- Spreads the light of a status strip along each side of a mobile robot, and fills the window in its steel skin.
- Datum: the window's centre and the skin's inner face.
- Skin: 1.5 mm steel, painted, with a round-ended window 328 × 12 mm. Its flat inner face reaches 10.8 mm above the centre, and the frame's edge lies 10 mm below.
- Light board behind it: FR4, 350 × 18 × 1.6 mm, with 3.2 mm holes at ±169 mm and 21 lamps, 15.4 mm apart, on the centre line.
- No fixing may show outside, and dust must stay out.
- Temperature may move 20 K from that at assembly. The skin must not crack the strip or buckle it.
- 400 a year.

Acrylic grows more than steel, and that decides the joint. Over half the window, 20 K makes a difference of 58e-6 × 164 × 20 = 0.19 mm. The part in the window is therefore 327 mm long, with 0.5 mm free at each end, and the strip is bonded elastically, not screwed, to the skin. Paint can take 0.1 mm at each end of the window, which leaves 0.5 − 0.19 − 0.1 = 0.21 mm for cutting and placing. With 0.25 mm free, growth would leave only 0.06 mm, less than the paint takes, and the warm strip could press on the steel.

A rim 0.5 mm high runs round the window and seats on the steel. It sets the thickness of the bond outside it and keeps the adhesive out of sight. The front stands 1.5 mm into the window and ends flush with the skin.

The body is 350 × 18 mm, like the board, and 8 mm thick. A channel 324 × 11 mm and 4 mm deep in its back houses the lamps, and the board closes it. About 6 mm of acrylic is left in front of them to spread the light. Elastic foam tape, sticky on both sides, 3 mm wide and 1 mm thick, runs all round the channel; it holds the board and keeps dust out. The board's two holes lie outside the tape and stay empty, because screws there would fail: over the 338 mm between them, 20 K moves the acrylic 56e-6 × 338 × 20 = 0.38 mm more than the FR4 board, and the holes give only 0.2 mm. In the cold the board would bow about 5 mm off the channel and let dust in. The tape has to shear only 56e-6 × 175 × 20 = 0.2 mm at the ends. At 400 a year it is milled from sheet.

The model, in CadQuery:

```python
"""Diffuser. z = 0 lies on the shell's inner face; the light board, on 1 mm foam tape, closes the channel in its back."""

import cadquery as cq

SKIN = 1.5
LIGHT_L = 328
LIGHT_H = 12
DIFFUSER_L, DIFFUSER_H, DIFFUSER_T, CHANNEL = 350, 18, 8.5, (324, 11, 4)
DIFFUSER_BOND, DIFFUSER_RIM = 0.5, (LIGHT_L + 1.5, LIGHT_H + 1.5)  # the rim seats on the shell and sets the bond line


diffuser = (
    cq.Workplane("XY")
    .workplane(offset=-DIFFUSER_T)
    .box(DIFFUSER_L, DIFFUSER_H, DIFFUSER_T - DIFFUSER_BOND, centered=(True, True, False))
    .edges("|Z")
    .fillet(2)
)
rim = cq.Workplane("XY").slot2D(*DIFFUSER_RIM).extrude(-DIFFUSER_BOND)
# 0.5 mm free at each end, for growth and paint
light = cq.Workplane("XY").slot2D(LIGHT_L - 1, LIGHT_H - 0.5).extrude(SKIN)
channel = cq.Workplane("XY").workplane(offset=-DIFFUSER_T).slot2D(*CHANNEL[:2]).extrude(CHANNEL[2])

result = diffuser.union(rim).union(light).cut(channel)
```
